Closing the bottom of a gripper's 198 mm cylinder, this part also carries the return springs and bolts the gripper to its machine. Heights run from the mounting face: the housing, 240 mm across, begins at 56 mm; the piston's 189 mm skirt dips to 38 mm, and its 197.4 mm rim must be stopped at 56 mm; six nested spring pairs, 59 mm outside and 34.5 mm inside, stand at 62.5 mm radius with their lower ends at 8 mm, and push with up to 10.1 kN together while air adds 6.5 bar. With the jaws open they still push with 6.2 kN, enough to throw the part off if only its screws are undone, so it goes on and comes off in a press, or on three M12 rods through the mounting holes. Eight M8 screws into the housing and three M12 machine bolts share a 109 mm radius, two 8 mm dowels stand at 110 mm radius, and two M5 air feeds at 106 mm radius, 30° apart, meet the housing's air drillings; 150 are needed a year. Two 6 mm pins, also at 109 mm radius, centre the part on the housing. Of the housing's switches, two of 4 mm at 107.5 mm radius go in from below, past this part, and two of 8 mm at 110 mm go in above it; the leads of all four run down past it.

The part is mostly round, so it is turned from 6061-T6 bar, then milled, drilled and anodised.

The cup is 191 mm across. That clears the skirt by 1 mm all round and leaves a shoulder under the piston's rim as the closed stop. The floor is 17.5 mm thick. Pockets 10 mm deep locate the outer springs, and a spigot in each centres the inner one.

Under the pockets 7.5 mm remains. Treating the whole floor as a clamped disc that thin, air and springs together (about 1.0 MPa) give 0.75 × 1.0 × (95.5 / 7.5)² = 122 MPa, about half the alloy's yield.

The middle of the mounting face is relieved by 0.5 mm over 170 mm, so the part sits on its rim. The M8 heads are sunk 12 mm, below that face. A gasket recess 1.2 mm deep in the top lets the screws clamp metal to metal.

The model, in build123d:

```python
"""Deep cover."""

from math import cos, radians, sin, tan
from build123d import *

JAW_ANGLES = (90, 210, 330)
FLAT_ANGLES = (270, 30, 150)
SENSOR_ANGLES = JAW_ANGLES[1:]
PORT_A, PORT_B = 255, 285  # A opens, B closes
SCREW_ANGLES = (17, 63, 117, 163, 197, 243, 297, 343)
PIN_ANGLES = (90, 225)  # uneven, so that the cover goes on one way only
DOWEL_ANGLES = (0, 180)
SWITCH_ANGLE = 45  # magnetic switches
EDGE, MOUTH = 0.5, 0.3  # broken edges, and chamfers of holes
REAM_STOCK, REAM_ROOM = 0.2, 1.5  # dowel holes are drilled so much smaller and deeper
PRESS = 0.02  # and reamed so much under size where an m6 pin is pressed in
POINT_ANGLE = 140  # of the drills
TAP_DRILL = {3: 2.5, 4: 3.3, 5: 4.2, 8: 6.8, 12: 10.2, 16: 14}
CLEAR = {3: 3.4, 4: 4.5, 8: 9, 12: 13, 16: 17.5}  # clearance holes
BARREL_D = 240
BOLT_R = 109
AIR_R, AIR_D = 106, 5  # upright drillings behind the ports
AIR_SLOT_D, AIR_SLOT_W = 45, 3  # sawn from inside to meet them
AIR_SLOT_R = AIR_R + 1 - AIR_SLOT_D / 2
CHANNEL_R, CHANNEL_W = 107, 16  # for the leads of the switches under two of the jaws
NOTCH_W = 28
NOTCH_CORNER = 8.5
ENTRY_R = 105  # the notch is deeper in the cover, where the switches enter their slots
PIN_D = 6
PIN_L = 20
SPRING_R, SPRING_ANGLES = 62.5, tuple(SWITCH_ANGLE - 30 + 60 * k for k in range(6))
POCKET_D = 60.5
SPIGOT_D = 33.5
POCKET_EDGE, SPIGOT_EDGE = 0.7, 1.5  # lead-ins
COVER_H, COVER_EDGE, SEAM_EDGE = 56, 1, 0.3
CUP_D, FLOOR_H, SPRING_Z, RELIEF_D, RELIEF_H = 191, 18, 8, 170, 0.5
HEAD_SEAT_D, HEAD_SEAT_H = 14, 12
DOWEL_R, DOWEL_D, DOWEL_DEPTH = 110, 8, 24
FEED_THREAD = 7
FEED_SEAT_D = 8.8
FEED_SEAT_H = 1.2
FEED_DEPTH, AIR_SLOT_Z = 44, 30
GASKET_OUT_D = 204.6
GASKET_EAR_D = 12
GASKET_SEAT_H = 1.2
GASKET_RIM_D = 199.7
GASKET_ROOM = 1.2
GASKET_SEAT_W = (GASKET_OUT_D - GASKET_RIM_D) / 2 + GASKET_ROOM
BOLT_LAND_D = 14.6
GASKET_SEAT_CORNER = 2
ON_BASE = (Align.CENTER, Align.CENTER, Align.MIN)
FROM_LEFT = (Align.MIN, Align.CENTER)
CUT = Mode.SUBTRACT


def polar(r, angle, y=0):
    """The point r along the ray at that angle and y to its left."""
    a = radians(angle)
    return r * cos(a) - y * sin(a), r * sin(a) + y * cos(a)


def upward(r, angles, z, y=0):
    """Places on a face that looks up."""
    return [Rot(0, 0, a) * Pos(r, y, z) for a in angles]


def downward(r, angles, z, y=0):
    """Places on a face that looks down."""
    return [place * Rot(180, 0, 0) for place in upward(r, angles, z, y)]


def point_length(d):
    return d / 2 / tan(radians(POINT_ANGLE / 2))


def turned(outline):
    """A solid of revolution about z from (radius, height) corners."""
    with BuildPart() as solid:
        with BuildSketch(Plane.XZ):
            Polygon(*outline, align=None)
        revolve(axis=Axis.Z)
    return solid.part


def hole(*steps, mouth=0, point=True, above=0):
    """A hole that runs down from z = 0 in (diameter, depth) steps, with a chamfer at its mouth and a drill's point."""
    r = steps[0][0] / 2
    outline = [(0, above), (r + mouth + above * bool(mouth), above)]
    top = mouth
    for k, (d, depth) in enumerate(steps):
        outline += [(d / 2, -top), (d / 2, -depth)] if k or mouth else [(d / 2, -depth)]
        top = depth
    return turned(outline + [(0, -top - point * point_length(steps[-1][0]))])


def reamed(d, depth, tight=0, mouth=MOUTH):
    """A blind dowel hole."""
    return hole((d - tight, depth), (d - REAM_STOCK, depth + REAM_ROOM), mouth=mouth)


def spring_seat(depth, spigot):
    """A pocket that runs down from z = 0 for the outer spring, round a spigot for the inner one."""
    pocket, post = POCKET_D / 2, SPIGOT_D / 2
    outline = [(pocket + POCKET_EDGE, 0), (pocket, -POCKET_EDGE), (pocket, -depth), (post, -depth), (post, spigot - depth - SPIGOT_EDGE), (post - SPIGOT_EDGE, spigot - depth)]
    return turned(outline + [(0, spigot - depth), (0, 0)] * (spigot < depth))


def channels(notch_r):
    """Plan of the two lead channels and the switch notch, which run down housing and cover."""
    length = 3 * CHANNEL_W
    with BuildSketch() as plan:
        with Locations(*upward(CHANNEL_R, SENSOR_ANGLES, 0)):
            SlotOverall(length, CHANNEL_W, align=FROM_LEFT)
        with Locations(*upward(notch_r, [SWITCH_ANGLE], 0)):
            RectangleRounded(length, NOTCH_W, NOTCH_CORNER, align=FROM_LEFT)
    return plan.sketch


def scalloped(d, scallop_d, corner=0):
    """A disc that gives way to the three mounting bolts."""
    with BuildSketch() as plan:
        Circle(d / 2)
        with Locations(*upward(BOLT_R, FLAT_ANGLES, 0)):
            Circle(scallop_d / 2, mode=CUT)
        if corner:
            fillet([v for v in plan.vertices() if any(abs((Vector(v) - polar(BOLT_R, a)).length - scallop_d / 2) < 0.01 for a in FLAT_ANGLES)], corner)
    return plan.sketch


def gasket_seat_walls():
    """The outer wall and the rim of the gasket's recess."""
    return scalloped(GASKET_RIM_D + 2 * GASKET_SEAT_W, BOLT_LAND_D, GASKET_SEAT_CORNER), scalloped(GASKET_RIM_D, BOLT_LAND_D + 2 * GASKET_SEAT_W)


def gasket_seat_plan():
    wall, rim = gasket_seat_walls()
    with BuildSketch() as plan:
        add(wall)
        add(rim, mode=CUT)
        with Locations(*upward(AIR_R, (PORT_A, PORT_B), 0)):
            Circle(GASKET_EAR_D / 2 + GASKET_ROOM)
    return plan.sketch


outer, cup = BARREL_D / 2, CUP_D / 2
with BuildPart() as cover:
    with BuildSketch(Plane.XZ):
        Polygon((0, RELIEF_H), (RELIEF_D / 2, RELIEF_H), (RELIEF_D / 2, 0), (outer - COVER_EDGE, 0), (outer, COVER_EDGE), (outer, COVER_H - SEAM_EDGE),
                (outer - SEAM_EDGE, COVER_H), (cup + EDGE, COVER_H), (cup, COVER_H - EDGE), (cup, FLOOR_H), (0, FLOOR_H), align=None)
    revolve(axis=Axis.Z)
    # The gasket lies in a recess, so that the screws clamp metal to metal
    extrude(Plane.XY.offset(COVER_H) * gasket_seat_plan(), amount=-GASKET_SEAT_H, mode=CUT)
    with Locations(*upward(SPRING_R, SPRING_ANGLES, FLOOR_H)):
        add(spring_seat(FLOOR_H - SPRING_Z, FLOOR_H - SPRING_Z), mode=CUT)
    extrude(channels(ENTRY_R), amount=COVER_H, mode=CUT)
    with Locations(*downward(BOLT_R, SCREW_ANGLES, 0)):
        add(hole((HEAD_SEAT_D, HEAD_SEAT_H), (CLEAR[8], COVER_H), mouth=MOUTH), mode=CUT)
    with Locations(*downward(BOLT_R, FLAT_ANGLES, 0)):
        add(hole((CLEAR[12], COVER_H), mouth=MOUTH), mode=CUT)
    with Locations(*downward(DOWEL_R, DOWEL_ANGLES, 0)):
        add(reamed(DOWEL_D, DOWEL_DEPTH), mode=CUT)
    with Locations(*upward(BOLT_R, PIN_ANGLES, COVER_H)):
        add(reamed(PIN_D, PIN_L / 2, PRESS), mode=CUT)
    # Air: both drillings run on to the direct feeds, and A opens into the cup
    with Locations(*upward(AIR_R, (PORT_A, PORT_B), COVER_H)):
        add(hole((AIR_D, FEED_DEPTH)), mode=CUT)
    with Locations(*downward(AIR_R, (PORT_A, PORT_B), 0)):
        add(hole((FEED_SEAT_D, FEED_SEAT_H), (5, FEED_SEAT_H + FEED_THREAD), (TAP_DRILL[5], COVER_H - FEED_DEPTH + 1)), mode=CUT)
    with Locations(*upward(AIR_SLOT_R, [PORT_A], AIR_SLOT_Z)):
        Cylinder(AIR_SLOT_D / 2, AIR_SLOT_W, align=ON_BASE, mode=CUT)

result = cover.part
```
